- Closes the lower end of a clamp's air cylinder, feeds it and cushions the piston.
- Datum: cap's outer underside, z up, on the cylinder's axis (mm).
- Barrel: 55 × 50 with R5 corners, standing on the cap at z 13. Its oval bore is 46 × 32, widened to 47 × 33 for the first 0.8. The face seal lies in the barrel.
- Four M5 cap screws at x ±21, y ±19.5, put in from below.
- Piston stops at z 14.2. A 16 mm spigot under it reaches z 8.7.
- Bought cushion seal with bumper: 16 × 24 × 3.5, must stay in without screws. Trapped air has to leave slowly.
- A setting screw on the axis must be reachable with a key from below, through a G1/8 collar plug with a 15 mm collar, 2.5 thick, and 5 mm of thread above it.
- Air to 6 bar by G1/8, from the side (−y) or the rear (+x).
- 800 needed yearly.

The cap is mostly drilled holes that meet, so it is milled from 6061-T6 and anodised.

The G1/8 ports decide the height. In 13 mm they leave 1.6 mm above and below the thread. Both ports continue as 5 mm holes into a 17 mm chamber on the axis, and the access hole opens into the same chamber from below. Its 16 mm spot face sinks the plug's collar flush.

The chamber's floor is at z 7, so the piston's spigot ends 1.7 mm above it. The cushion seal snaps into a 24 mm seat under a lip of 22.6 mm. Once the spigot has entered the seal, air can leave only by a 1 mm hole that drops into the side port's drilling.

A raised oval, 0.7 mm high and 46.9 × 32.9, centres the barrel. The screw heads sink 6.5 mm, so nothing stands out below.

The model, in CadQuery:

```python
"""Bottom cap."""

from math import radians, tan
import cadquery as cq

G18, G18_PITCH = 9.728, 0.907  # ISO 228 G1/8
CYL_X = 55
CYL_Y = 50
CYL_R = 5
CAP_H = 13
BORE_L, BORE_W, SPIGOT = 46, 32, 0.7  # flat oval with the area of a 40 bore
MOUTH = 0.5
TIE_X, TIE_Y, TIE_HOLE, TIE_SINK = 21, 19.5, 5.5, 6.5
NUT_D = 16
CAP_FLOOR = 7
CUSHION_D = 24
CUSHION_T = 3
CUSHION_MOUTH = 22.6
CUSHION_RIM = 2
ACCESS_D = 15
ACCESS_T = 2.5


def turned(points, about):
    """A solid of revolution about the workplane's y axis from (diameter, y) points."""
    return about.polyline([(d / 2, y) for d, y in points]).close().revolve(360, (0, 0), (0, 1))


def port(about, thread, depth, passage, passage_d=5):
    """A G1/8 port from its mouth, with a drilled passage beyond it."""
    drill = round(G18 - G18_PITCH, 1)
    tip = passage + passage_d / 2 / tan(radians(140 / 2))
    return turned([(0, 0), (G18, 0), (G18, thread), (drill, thread), (drill, depth),
                   (passage_d, depth), (passage_d, passage), (0, tip)], about)


TIES = [(sx * TIE_X, sy * TIE_Y) for sx in (-1, 1) for sy in (-1, 1)]
CAP_FACE, SPIGOT_OFF = CAP_H + SPIGOT, MOUTH - 0.05
CUSHION_Z = CAP_FACE - CUSHION_T
CUSHION_SEAT = [(CUSHION_D, CUSHION_Z), (CUSHION_D, CUSHION_Z + CUSHION_RIM), (CUSHION_MOUTH, CUSHION_Z + CUSHION_RIM)]

spigot = cq.Workplane("XY").slot2D(BORE_L + 2 * SPIGOT_OFF, BORE_W + 2 * SPIGOT_OFF).extrude(CAP_FACE)
seat = turned([(0, CAP_FLOOR), (NUT_D + 1, CAP_FLOOR), (NUT_D + 1, CUSHION_Z), *CUSHION_SEAT,
               (CUSHION_MOUTH, CAP_FACE), (0, CAP_FACE)], cq.Workplane("XZ"))

cap = (
    cq.Workplane("XY")
    .rect(CYL_X, CYL_Y)
    .extrude(CAP_H)
    .edges("|Z")
    .fillet(CYL_R)
    .union(spigot)
    .cut(seat)
)

cap = (
    cap.faces("<Z").workplane(origin=(0, 0, 0))
    .pushPoints(TIES)
    .cboreHole(TIE_HOLE, 9, TIE_SINK)
    .faces("<Z").workplane(origin=(0, 0, 0))
    .cboreHole(G18, ACCESS_D + 1, ACCESS_T)  # access to the setting screw
)

# port that shuts the clamp
cap = cap.cut(port(cq.Workplane("XY", origin=(0, -CYL_Y / 2, CAP_H / 2)), 7.5, 9, 18.5))

# its other position
side = cq.Plane(origin=(CYL_X / 2, 0, CAP_H / 2), xDir=(0, 1, 0), normal=(0, 0, 1))
cap = cap.cut(port(cq.Workplane(side), 11, 12.5, 21))

# the cushion's bleed hole
cap = cap.cut(cq.Workplane("XY", origin=(0, -13.8, CAP_FACE)).circle(1 / 2).extrude(-6))

result = cap
```
